A mower's cutter motor sits in a 60 mm round cup that slides 40 mm up and down through the chassis floor, and this part keeps hose water out of the gap. The datum is the cup's lower face at its lowest position. There, a shield is screwed on 1.5 mm below the cup and can clamp an edge outside a 45 mm seat. Above, a fixed spigot of 76 mm diameter reaches from 56.5 to 65.5 mm, with room for a strap 4.8 mm wide. The well around it is 104 mm wide. Clippings, mud and a few height changes a year are its life, and it shouldn't push hard against the dial. 20,000 are needed a year.

A sliding seal on the cup would drag in grit. A folding boot has no rubbing face, and EPDM stays supple outdoors.

Between flange and cuff there are 55.5 mm at the lowest position and 15.5 at the highest. Four folds with a wall of about 1.2 mm stack to 8 × 1.2 = 9.6 mm, so they fit when shut. At the lowest position they reach 93 mm across and stand 6.5 mm off the cup. Shut, their 10.3 mm flanks lie almost flat and span 10.2 mm instead of 8. Even if all of these 2.2 mm went one way, the folds would reach 97 mm across, inside the 104 mm well, or stay 4.3 mm off the cup.

The lower edge is a flat flange, 1.8 mm thick, pinched to 1.5 between cup and shield. The upper cuff is 1.5 mm thick and slips over the spigot, where a strap closes it. Both ends can be fitted from below.

The rubber is pressed round a core and blown off it, which the soft folds allow.

The model, in CadQuery:

```python
"""Bellows. Heights are from the ground, which is 42.5 below the cup's lower face at its lowest position."""

import cadquery as cq

SHIELD_TOP = 41
CUP_R = 30
CUP_Z = (42.5, 160)
WELL_Z = 108


def bellows_line():
    """The inside of the bellows, from its flange up to its cuff."""
    low, high, folds = CUP_Z[0], WELL_Z - 10, 4
    zigzag = [(CUP_R + (14.5 if k % 2 else 6.5), low + 2 + (high - low - 4) * k / (2 * folds)) for k in range(2 * folds + 1)]
    return [*zigzag, (CUP_R + 7.9, high), (CUP_R + 8, WELL_Z - 0.5)]


inside, low = bellows_line(), CUP_Z[0]
outside = [(r + (1.5 if z > WELL_Z - 11 else 1.9), z) for r, z in inside[::-1]]
bellows = (
    cq.Workplane("XZ")
    .polyline([(23, low), (CUP_R + 5, low), *inside, *outside, (CUP_R + 5.6, SHIELD_TOP - 0.3), (23, SHIELD_TOP - 0.3)])
    .close()
    .revolve(360, (0, 0, 0), (0, 1, 0))
)

result = bellows
```
